The middle of a cable drum: the cable is wound on it, and a disc and a stub shaft are screwed to each end.

- Discs: 212 across, with a 44.1 bore, inner faces 125 apart.
- Stub shafts: a 43.7 pilot enters each end by 4 mm. Four M4 screws on a 52 circle reach 8 mm into this part.
- Cable: 5 mm thick, 120 m long, not to be bent round less than 50 mm. At least 8 mm of disc must stand above the full winding.
- Winding pull up to 45 N; drive torque up to 10 N m from one end.
- Outdoors, with wet cable on it.
- 150 are needed a year.

The outside diameter has limits on both sides. M4 threads on a 52 circle need metal outside them, and every millimetre added takes room from the cable. At 60 the threads keep 2 mm of wall both ways. Thirteen layers of 24 turns then hold 122 m and end at 190, so the discs stand 11 mm higher.

A plain tube does the job: 60 outside, 44 inside, 125 long, turned from 6061. The 44 bore centres the stub shafts by their pilots, so both ends are centred within 0.15 mm without dowels.

The winding squeezes it. Thirteen layers at 45 N press with about 13 x 45 / (5 x 30) = 3.9 MPa, which makes 3.9 x 30 / 8 = 15 MPa in the wall. The torque puts 10 / (4 x 0.026) = 96 N on each screw. The threads are 12 deep, so the screws never bottom.

CAD program (build123d, mm):

```python
"""Drum core."""

import math
from build123d import *

Z = Vector(0, 0, 1)
CUT = Mode.SUBTRACT
DRUM_X = 62.5
CORE_D = 60
CORE_BORE = 44
CORE_BOLT_R = 26


def polar(r, angle, centre=(0, 0)):
    return centre[0] + r * math.cos(math.radians(angle)), centre[1] + r * math.sin(math.radians(angle))


def square(r, turn=45):
    """Four places on a bolt circle."""
    return [polar(r, turn + 90 * k) for k in range(4)]


def turned(*points):
    """Revolves a half section (radius, z) about z. A third number chamfers that corner."""
    section = []
    for before, point, after in zip(points[-1:] + points, points, points[1:] + points[:1]):
        corner = Vector(point[:2])
        section += [corner + (Vector(p[:2]) - corner).normalized() * point[2] for p in (before, after)] if len(point) > 2 else [corner]
    revolve(Face(Wire.make_polygon([(p.X, 0, p.Y) for p in section])), Axis.Z)


def holes(points, way, d, depth, lead=0, counterbore=None, point=False):
    """Holes that enter at the points and run along way; a tapped hole is drawn at its major diameter."""
    mouth = [(counterbore[0] / 2, 0), (counterbore[0] / 2, counterbore[1]), (d / 2, counterbore[1])] if counterbore else [(d / 2 + lead, 0), (d / 2, lead)] if lead else [(d / 2, 0)]
    drill = Solid.revolve(Face(Wire.make_polygon([(r, 0, z) for r, z in [(0, 0), *mouth, (d / 2, depth), (0, depth + 0.3 * d * point)]])), 360, Axis.Z)
    with Locations(*[Plane(Vector(p), z_dir=way) for p in points]):
        add(drill, mode=CUT)


with BuildPart() as core:
    turned((CORE_BORE / 2, -DRUM_X), (CORE_D / 2, -DRUM_X), (CORE_D / 2, DRUM_X), (CORE_BORE / 2, DRUM_X))
    for s in (-1, 1):
        holes([(x, y, s * DRUM_X) for x, y in square(CORE_BOLT_R)], -s * Z, 4, 12)

result = core.part
```
